- Seals one liquid channel and its four ports between a flat plastic manifold and its screwed cover.
- Channel: 1.5 mm wide, 100 mm between its end centres. Datum: the lower end centre.
- Ports: 1.5 mm holes, 6 mm beside the channel's axis, at heights 16, 44, 72 and 100 mm.
- Grooves in the manifold, 2.5 mm wide and 1.2 mm deep: one round the channel, its middle 3 mm from the channel's axis, and one round each port, its middle on a 6 mm circle, which runs into the channel's groove.
- The cover closes face to face.
- Pressure: up to 5 bar, and slight suction.
- Liquids: buffer with up to half ethanol, at room temperature.
- Quantity: twelve an instrument, 1,440 a year.

The grooves fix the paths, which leaves the rubber's section to choose. A square of 1.5 x 1.5 mm in a 1.2 mm groove is squeezed by 20 %. It fills 2.25 of the groove's 3.0 mm², or 75 %, so the faces can close before the rubber has nowhere to go.

The gasket is one piece with five openings: an oblong loop 7.5 mm wide and 107.5 mm long, and four rings of 7.5 mm outside and 4.5 mm inside, joined to its side. Each ring shares one 1.5 mm wall with the oblong, and that wall seals the port from the channel beside it.

EPDM stands water and ethanol. The gasket is flat, so it is cut from 1.5 mm sheet and needs no mould. A band this thin is floppy, and is laid into its groove by hand before the cover goes on.

The part in CadQuery (millimetres):

```python
"""Gallery gasket. The gallery is the liquid channel; its lower end centre, the brief's datum, lies at x = 0, z = 14."""

import cadquery as cq

GALLERY_Z = 14
LAND = 3.5
GASKET, GASKET_GROOVE = (1.5, 1.5), (2.5, 1.2)
VALVE_Z = (30, 58, 86, 114)
VALVE_PORTS = 6


def gallery(width, thickness):
    """A syringe's upright gallery, or a band round it, drawn in x, z, with its four line ports."""
    return (
        cq.Workplane("XZ")
        .pushPoints([(0, (GALLERY_Z + VALVE_Z[-1]) / 2)])
        .slot2D(VALVE_Z[-1] - GALLERY_Z + width, width, 90)
        .extrude(-thickness)
        .union(
            cq.Workplane("XZ")
            .pushPoints([(VALVE_PORTS, z) for z in VALVE_Z])
            .circle(width / 2)
            .extrude(-thickness)
        )
    )


def gasket_band(width, thickness):
    """A band in the middle of the gasket's groove, which runs round a gallery and round each of its four line ports."""
    middle = LAND + GASKET_GROOVE[0]
    return gallery(middle + width, thickness).cut(gallery(middle - width, thickness))


result = gasket_band(*GASKET)
```
